- Covers the top and ends of a rodless cylinder's metal slide and shuts in two spring-loaded wipers. One per cylinder, 5,000 a year.
- Datum: the barrel's top and the slide's middle.
- The slide is 166 mm long and 20 mm wide up to height 24 mm. Screw holes in its sides, at 15 mm, must stay in reach. Above, a ridge 15.2 mm wide goes up to 30.3 mm.
- Four bosses, 12 mm across, rise to 32.5 mm at x = ±20 and ±65. The customer's load must rest on them alone.
- Wipers, 15.4 mm wide and 24 mm high, reach x = ±91.3; their shoes, 3.2 mm high, run out to ±96.8.
- At height 16 mm, a tongue 8 mm square runs out from each end of the slide to x = ±91.7. An M3 screw in its end has a head 5.5 mm across, from x = ±90.2 to ±93.2.
- Knocks, dust, grease, -10 to 60 °C.

No load may rest on this part, so it is a thin shell: glass-filled nylon for knocks, injection-moulded, with 2 mm walls.

It sits on the ridge, and its top is at 32.3 mm, 0.2 mm below the bosses, which come through 13 mm holes. A plate screwed on top therefore touches metal only.

The outside is 188.4 x 20.4 mm, just enough to take the wipers and tongues at both ends. The lower edge is 4 mm above the barrel, so the wipers' shoes pass below it. Windows 171.5 mm long leave the slide's sides bare up to 24.4 mm, so the side holes stay in reach and the cover adds almost no width.

In each end wall a 6 mm hole fits round the screw's head. The head pegs the cover without clamping the plastic.

Walls lean 0.6°. The core also shuts off the windows at that angle, which will wear the mould, and the inside edge under the top is left sharp.

The part in CadQuery (millimetres):

```python
"""Slide cover. x = 0 is the slide's middle; z = 0 is the barrel's underside, 64 mm below its top."""

import math
import cadquery as cq

PLASTIC_DRAFT = 0.6
RIDGE_TOP = 94.3
TOP_HOLE_X = (-65, -20, 20, 65)
TONGUE_Z = 80
COVER_L, COVER_W, COVER_Z, COVER_WALL, COVER_R = 188.4, 20.4, (68, 96.3), 2, 1.2
COVER_WINDOW_L, COVER_WINDOW_Z, COVER_HOLE_D, COVER_END_HOLE = 171.5, 88.4, 13, 6


def slope(degrees):
    return math.tan(math.radians(degrees))


def both_sides(half):
    """A whole outline from its right half, which is listed from the bottom up."""
    return [*half, *[(-y, z) for y, z in reversed(half) if y]]


def cover_block(inset):
    """The cover's drafted outer shape, or the room inside it."""
    outline = (
        cq.Sketch()
        .rect(COVER_L - 2 * inset, COVER_W - 2 * inset)
        .vertices()
        .fillet(0.5 if inset else COVER_R + 0.4)
        .reset()
    )
    block = (
        cq.Workplane("XY", origin=(0, 0, COVER_Z[0]))
        .placeSketch(outline)
        .extrude((RIDGE_TOP if inset else COVER_Z[1]) - COVER_Z[0], taper=PLASTIC_DRAFT)
    )
    if not inset:
        block = block.faces(">Z").edges().fillet(COVER_R - 0.4)
    return block


outside, room = cover_block(0), cover_block(COVER_WALL)
lean = (COVER_WINDOW_Z - COVER_Z[0]) * slope(PLASTIC_DRAFT)
window = (
    cq.Workplane("XZ")
    .polyline(both_sides([(COVER_WINDOW_L / 2 + lean, COVER_Z[0]), (COVER_WINDOW_L / 2, COVER_WINDOW_Z)]))
    .close()
    .extrude(COVER_W, both=True)
)
top_hole = cq.Solid.makeCone(COVER_HOLE_D / 2, COVER_HOLE_D / 2 + 0.2, COVER_Z[1] - RIDGE_TOP)
top_holes = (
    cq.Workplane("XY", origin=(0, 0, RIDGE_TOP))
    .pushPoints([(x, 0) for x in TOP_HOLE_X])
    .eachpoint(lambda loc: top_hole.moved(loc))
)
end_holes = (
    cq.Workplane("YZ")
    .center(0, TONGUE_Z)
    .circle(COVER_END_HOLE / 2)
    .extrude(COVER_L, both=True)
)

result = outside.cut(room).cut(window).cut(top_holes).cut(end_holes)
```
